A prosthetic thumb swings on this upright shaft. Its worm wheel must slip when the thumb is caught. Heights count from the worm's plane, up to the thumb.

- Foot bush: 4.02 mm bore, from -18.5 to -13.5.
- Upper bush: 5.01 mm bore, from 1.95 to 6.9. It carries up to 850 N, and its lower face must keep the shaft down.
- Bronze wheel with a conical bore: 8 mm at +1.7, narrowing by 10° a side down to -2.7. It slips at 2.5 N m.
- Below the wheel: disc springs and shims with bores of 6.03 mm or more, down to -6.7, pressing with 1,070 N. Two M6 × 0.75 nuts, 3 mm high each, set them.
- The thumb's carrier sits above the upper bush on a 5 mm bore, held by a 2 mm cross pin at 11.3.
- The wheel and clutch parts go on from below.
- 300 a year.

Since wheel, springs and nuts all come from below, the shaft steps down that way: 8 mm at the top of the cone, 6 mm at the thread, 3.97 mm at the foot.

The cone multiplies the springs' force. At a mean radius of 3.64 mm and a friction of 0.11 it holds 0.11 × 1,070 × 3.64 / sin 10° = 2,470 N mm. The springs stay with the nuts and drag on the slipping wheel too: at their inner edge, about 3.1 mm from the axis, that adds 0.11 × 1,070 × 3.1 = 365 N mm. At 1,070 N the wheel would thus slip only at 2.8 N m, so the nuts are set by torque, not by force: 2.5 N m takes about 940 N. The thread runs from -13.45 to -5.5, enough for both nuts, which lock each other once set.

Above the cone a 6.5 mm collar ends at 1.9, just under the upper bush, and keeps the shaft from being pulled out. From there a plain 4.98 mm head runs through the bush and into the carrier, up to 14.2. One diameter serves both, and the cross hole lies clear of the bush.

42CrMo4 is turned from both ends, hardened for strength and wear, and ground on journals and cone.

The model, in build123d:

```python
"""Swing shaft. Disc springs press the wheel onto its cone; two nuts set them against a torque gauge, and lock each other."""

import math
from build123d import *

RUN = 0.03  # play of a running fit, on the diameter
TIGHT = 0.02  # play of the head in the carrier's bore, on the diameter
LEAD_IN = 0.3
PLATE_TOP = 26
END_PLAY = 0.05
WHEEL_W = 3.4
PIN_D = 2
SWING_BEARING = (5, 11, 5)
PIVOT_D = 4
FOOT_BUSH_L = 3.5
FOOT_BUSH_T = 1.5
SWING_MESH_Z = 41
SWING_ROOF = 1.9
SHAFT_BODY = 6.5
SHAFT_TOP = 14.2
CROSS_PIN_Z = 11.3
CONE_D = 8
CONE_ANGLE = 10
CONE_END = -2.4
CLUTCH_THREAD = 6
CUT = Mode.SUBTRACT


def at_x(x):
    """Sketches read (y, z); lengths run to +X."""
    return Plane.YZ.offset(x)


def bosses(plane, spots, d, length, mode=Mode.ADD):
    with BuildSketch(plane) as face:
        with Locations(*spots):
            Circle(d / 2)
    extrude(face.sketch, length, dir=plane.z_dir, mode=mode)


def holes(plane, spots, d, depth):
    bosses(plane, spots, d, depth, CUT)


def turned(profile, mode=Mode.ADD):
    """Revolves (diameter, z) corners about Z."""
    with BuildSketch(Plane.XZ) as face:
        Polygon(*[(d / 2, z) for d, z in profile], align=None)
    revolve(face.sketch, Axis.Z, mode=mode)


def cone_at(z):
    return CONE_D - 2 * (WHEEL_W / 2 - z) * math.tan(math.radians(CONE_ANGLE)), z


SHAFT_END, SHAFT_SHOULDER = PLATE_TOP - FOOT_BUSH_L - SWING_MESH_Z, PLATE_TOP + FOOT_BUSH_T + END_PLAY - SWING_MESH_Z
SHAFT_PIVOT, SHAFT_HEAD = PIVOT_D - RUN, SWING_BEARING[0] - TIGHT  # the head runs in the swing bush and carries the carrier
SHAFT_WAIST = [(CLUTCH_THREAD - 2 * LEAD_IN, SHAFT_SHOULDER), (CLUTCH_THREAD, SHAFT_SHOULDER + LEAD_IN), (CLUTCH_THREAD, CONE_END), cone_at(CONE_END), cone_at(WHEEL_W / 2)]

with BuildPart() as shaft:
    turned([(0, SHAFT_END), (SHAFT_PIVOT - 2 * LEAD_IN, SHAFT_END), (SHAFT_PIVOT, SHAFT_END + LEAD_IN), (SHAFT_PIVOT, SHAFT_SHOULDER), *SHAFT_WAIST, (SHAFT_BODY, WHEEL_W / 2), (SHAFT_BODY, SWING_ROOF),
            (SHAFT_HEAD, SWING_ROOF), (SHAFT_HEAD, SHAFT_TOP - LEAD_IN), (SHAFT_HEAD - 2 * LEAD_IN, SHAFT_TOP), (0, SHAFT_TOP)])
    holes(at_x(-5), [(0, CROSS_PIN_Z)], PIN_D, 10)

result = shaft.part
```
